Two steel fingers of a robot gripper press finished steel shafts of up to 2.5 kg between them, and this pad is what touches the shaft's end face, which must not be marked. It sits on a finger 15 mm thick with two 6.6 mm holes 72 mm apart; on one finger a sensor 10 mm high stands on the same face, about 21 mm from the line through those holes, and must not touch the work. The grip is 265 N, or 590 N at most if a finger jams, the shafts arrive wet with coolant, and each gripper has two pads, 800 a year.

Brass is softer than the finished steel, so the pad wears and not the shaft, and coolant does not rust it. C360 cuts freely, and the pad is milled from flat bar in two set-ups.

It measures 96 × 24 × 12 mm. The length leaves 12 mm beyond each screw. The width keeps its edge about 9 mm from the sensor, and the thickness puts the contact face 2 mm in front of it, so the work meets the pad first until that much has worn away.

The two M6 threads are in the pad itself and the screws come from behind the finger, so no head lies in the contact face. A 25 mm screw passes the 15 mm finger and ends 2 mm below that face. The threads go right through, which makes them easy to tap and to clean. Two screws release a worn pad. It must be changed once its face has worn by 1 mm, because at 2 mm the steel screw ends, and on one finger the sensor, reach the work. Corners are rounded by 4 mm.

CAD program (FreeCAD, mm):

```python
"""Finger pad."""

import FreeCAD as App
import Part
from FreeCAD import Vector

PAD_L = 96
PAD_W = 24
PAD_T = 12
PAD_HOLES = [(-36, 0), (36, 0)]


def drill(shape, spots, d, depth):
    holes = [Part.makeCylinder(d / 2, depth, Vector(x, y, 0)) for x, y in spots]
    return shape.cut(holes)


pad = Part.makeBox(PAD_L, PAD_W, PAD_T, Vector(-PAD_L / 2, -PAD_W / 2, 0))
corners = [e for e in pad.Edges if e.BoundBox.ZLength > PAD_T / 2]
pad = pad.makeFillet(4, corners)
pad = drill(pad, PAD_HOLES, 6, PAD_T)

result = pad
Part.show(result)
```
